A drone's motor pod ends in half a collar, in which the 40 mm carbon arm tube lies. The missing half must press the tube into it.

Distances along the tube are from the motor's axis, heights from the tube's axis toward the propeller:
- The pod's half runs from 58 to 100 mm; its flat faces are at height −0.5.
- Four M3 × 16 screws come through it at 69 and 89 mm, 26.5 mm to each side, and end at height 6.5.
- The motor has a radius of 50 mm. Blades pass 46 mm above the tube's axis.
- Thrust is 105 N upward at the motor's axis. On the front pods, whose propellers are above the arm, it tips the pod about the collar's near end and loads the missing half's far end with 105 × 58 / 42 = 145 N. The rear pods hang upside down, and there it loads the missing half's near end with 105 × 100 / 42 = 250 N. Motor torque is 3.8 N m.

Needed: 80 a year, light, for outdoor use.

I make it a half shell as long as the pod's half, 42 mm, because length is what keeps the tipping force down to 145 N in front and 250 N behind. The 250 N pulls the two screws at 69 mm with at most 250 × (89 − 58) / (89 − 69) = 388 N, or 194 N each, where an M3 screw bears some 2 kN.

The bore is 40.1 mm and the wall 2.45 mm. The split faces sit 0.5 mm above the axis, which leaves 1 mm between the halves. The screws therefore close on the tube before metal meets metal.

The ears are 6 mm thick and tapped M3, so each screw is used to its tip and no loose nuts are needed near the propeller. They are rounded lugs round the screws alone; between them the side is cut back. Inside corners have 5.2 mm radii, which suits a stout cutter and spreads the bending at each ear.

6061-T6 is milled standing on end for the section, then from the split face for ears and threads, and anodised.

The model, in build123d:

```python
"""Collar cap. The other half of the collar; four screws draw it onto the tube across a gap of 1."""

from build123d import *

TUBE_D = 40
SOCKET_D = TUBE_D + 0.1
CORNER_R = 3.2
POD_D = 102
POD_TOP = -0.5
COLLAR_FROM, COLLAR_TO, COLLAR_R, COLLAR_HALF, COLLAR_BLEND = 58, 100, 22.5, 23.5, 5.2
EAR_XS = (69, 89)
EAR_Y = 26.5
EAR_R = 4.5
CAP_EAR = 6
SIDES = (1, -1)


def blended(sketch, radius=CORNER_R):
    """The outline with the cutter's radius in its inside corners."""
    with BuildSketch() as outline:
        add(sketch)
        offset(amount=radius)
        offset(amount=-radius)
    return outline.sketch


EARS = [(x, side * EAR_Y) for x in EAR_XS for side in SIDES]


def collar_plan(with_pod):
    with BuildSketch() as plan:
        start = 0 if with_pod else COLLAR_FROM
        with Locations((start, 0)):
            Rectangle(COLLAR_TO - start, 2 * COLLAR_HALF, align=(Align.MIN, Align.CENTER))
        with Locations(*EARS):
            Circle(EAR_R)
        if with_pod:
            Circle(POD_D / 2)
    return blended(plan.sketch, COLLAR_BLEND)


def collar_section(ear):
    """Half a collar with its ears, seen along the tube; it opens toward +y."""
    with BuildSketch() as section:
        Circle(COLLAR_R)
        Rectangle(2 * (EAR_Y + EAR_R + 1), 2 * (ear - POD_TOP))
        add(blended(section.sketch_local, COLLAR_BLEND))
        Circle(SOCKET_D / 2, mode=Mode.SUBTRACT)
        with Locations((0, POD_TOP)):
            Rectangle(80, 40, align=(Align.CENTER, Align.MIN), mode=Mode.SUBTRACT)
    return section.sketch


with BuildPart() as cap:
    with BuildSketch(Plane.YZ.offset(COLLAR_FROM)):
        add(collar_section(CAP_EAR), rotation=180)
    extrude(amount=COLLAR_TO - COLLAR_FROM)
    extrude(collar_plan(False), amount=2 * COLLAR_R, dir=(0, 0, 1), mode=Mode.INTERSECT)
    with Locations(*EARS):
        Cylinder(1.5, 4 * CAP_EAR, mode=Mode.SUBTRACT)

result = cap.part
```
